A vertical 15 mm shaft runs behind an upright beam and is driven by a gear near its top. This part holds the shaft just below that gear and carries the plate on which the reducer and motor hang.

Datum: the shaft's axis, at the part's top face.

- The beam's flat face is 80 mm wide and 23 mm in front of the axis. Its two vertical 8.2 mm slots are 20 mm to either side.
- A 6002 bearing (32 x 15 x 9, inner ring 20.4 mm outside) is already on the shaft, flush with the top face. The part must take its height from it.
- The drive plate lies on top, with M6 clearance holes 32 mm to either side of the axis.
- The gear pushes sideways with up to 910 N, 24 mm above the bearing's middle. Reducer and motor add 2.5 kg, 58.5 mm behind the axis.
- Ten a year.

One milled block of 6061 keeps the bearing seat and the drive plate's face square to each other. It is 80 mm wide like the beam, 43 deep and 22 high.

The bearing sits in a 32 mm bore, 9 deep. Below it a 25 mm hole clears the inner ring and leaves a 3.5 mm ledge under the outer one. The ledge sets the block's height on the shaft.

Two M6 screws run from behind through the whole depth into the beam's slots. Loosened, they let the block slide up or down to suit the bearing. Their 6.6 mm holes lie 15.5 below the top, which leaves 3.2 mm of metal to the bearing's floor and as much to the underside.

The drive plate's two M6 threads are 14 mm deep. At 32 from the axis they pass outside both the bearing and the long screws.

CAD program (build123d, mm):

```python
"""Steady block."""

from typing import NamedTuple
from build123d import *

BACK = Vector(0, 1, 0)
UP = Vector(0, 0, 1)
DOWN = -UP
SIDES = (-1, 1)
PITCH = {3: 0.5, 4: 0.7, 5: 0.8, 6: 1.0, 8: 1.25, 12: 1.0, 14: 2.0, 16: 1.5, 22: 1.5}
TAP_DRILL = {3: 2.5, 4: 3.3, 5: 4.2, 6: 5.0, 8: 6.8}
CLEARANCE = {3: 3.4, 4: 4.5, 5: 5.5, 6: 6.6, 8: 9.0}
COUNTERBORE = {4: 8, 5: 10, 8: 15}
LEAD_IN = 0.5


class Bore(NamedTuple):
    at: Vector  # its mouth
    out: Vector  # the way the mouth looks
    d: float
    depth: float
    kind: str  # through, flat (floor), seat (bored, with a lead-in), tap, blind tap


def clear(points, out, size, depth, sink=0):
    """Clearance holes for screws of that size, counterbored sink deep."""
    holes = [Bore(Vector(p), out, CLEARANCE[size], depth, "through") for p in points]
    return holes + [Bore(Vector(p), out, COUNTERBORE[size], sink, "flat") for p in points if sink]


def tapped(points, out, size, depth, blind=True):
    return [Bore(Vector(p), out, size, depth, "blind tap" if blind else "tap") for p in points]


def bored(at, out, d, depth, kind="seat"):
    return [Bore(Vector(at), out, d, depth, kind)]


def mirrored(half):
    """A closed outline from its right half, given from the bottom up."""
    return half + [(-x, *rest) for x, *rest in reversed(half)]


class Series(NamedTuple):
    grid: float
    slot: float  # opening
    lip: float
    skin: float
    cavity: float  # half its width
    depth: float
    web: float  # step of the diagonal web
    core: float
    radius: float


S40 = Series(40, 8.2, 4.3, 1.6, 10.2, 12.5, 1.3, 6.8, 4)  # 40 series, slot 8, light; core for M8
P = S40.grid
HALF = P / 2
BEARINGS = {"6002": (15, 20.4, 32, 9), "7001": (12, 17.1, 28, 8), "6000": (10, 15.1, 26, 8), "708": (8, 12.5, 22, 7)}  # bore, inner ring, outside, width
SHAFT_OFF = 23
STEADY_T = 22
STEADY_DEPTH = 43
STEADY_SCREW_Z = -15.5
DRIVE_PLATE_SCREWS = 64
STEADY_OUTLINE = mirrored([(P, -SHAFT_OFF, 1), (P, STEADY_DEPTH - SHAFT_OFF, 3)])
DRIVE_PLATE_POINTS = [(s * DRIVE_PLATE_SCREWS / 2, 0, 0) for s in SIDES]
STEADY_HOLES = (bored((0, 0, 0), UP, *BEARINGS["6002"][2:]) + bored((0, 0, -STEADY_T), DOWN, 25, STEADY_T - 9, "through") + tapped(DRIVE_PLATE_POINTS, UP, 6, 14)
                + clear([(s * HALF, STEADY_DEPTH - SHAFT_OFF, STEADY_SCREW_Z) for s in SIDES], BACK, 6, STEADY_DEPTH))
CUT = Mode.SUBTRACT
STANDING = (Align.CENTER, Align.CENTER, Align.MIN)


def outline(corners):
    """A face through corners (x, y) or (x, y, radius)."""
    with BuildSketch() as sketch:
        Polygon(*[corner[:2] for corner in corners], align=None)
        for x, y, *radius in corners:
            if radius:
                fillet(sketch.vertices().sort_by_distance((x, y, 0))[0], radius[0])
    return sketch.sketch


def prism(corners, start, end, plane=Plane.XY, mode=Mode.ADD):
    extrude(plane.offset(start) * outline(corners), end - start, dir=plane.z_dir, mode=mode)


def turn(corners, plane=Plane.XY, mode=Mode.ADD):
    """Revolves (radius, height) corners about the plane's normal."""
    revolve(plane * (Plane.XZ * outline(corners)), Axis(plane.origin, plane.z_dir), mode=mode)


def rod(at, way, d, length, mode=Mode.ADD):
    with Locations(Plane(at, z_dir=way)):
        Cylinder(d / 2, length, align=STANDING, mode=mode)


def drill(holes):
    for at, out, d, depth, kind in holes:
        rod(at, -out, d, depth, CUT)
        if kind == "blind tap":
            rod(at, -out, TAP_DRILL[d], depth + 2 * PITCH[d], CUT)
        if kind == "seat":
            turn([(0, 0), (0, -LEAD_IN), (d / 2, -LEAD_IN), (d / 2 + LEAD_IN, 0)], Plane(at, z_dir=out), CUT)


corners = STEADY_OUTLINE
start = -STEADY_T
end = 0
holes = STEADY_HOLES

with BuildPart() as piece:
    prism(corners, start, end)
    drill(holes)

result = piece.part
```
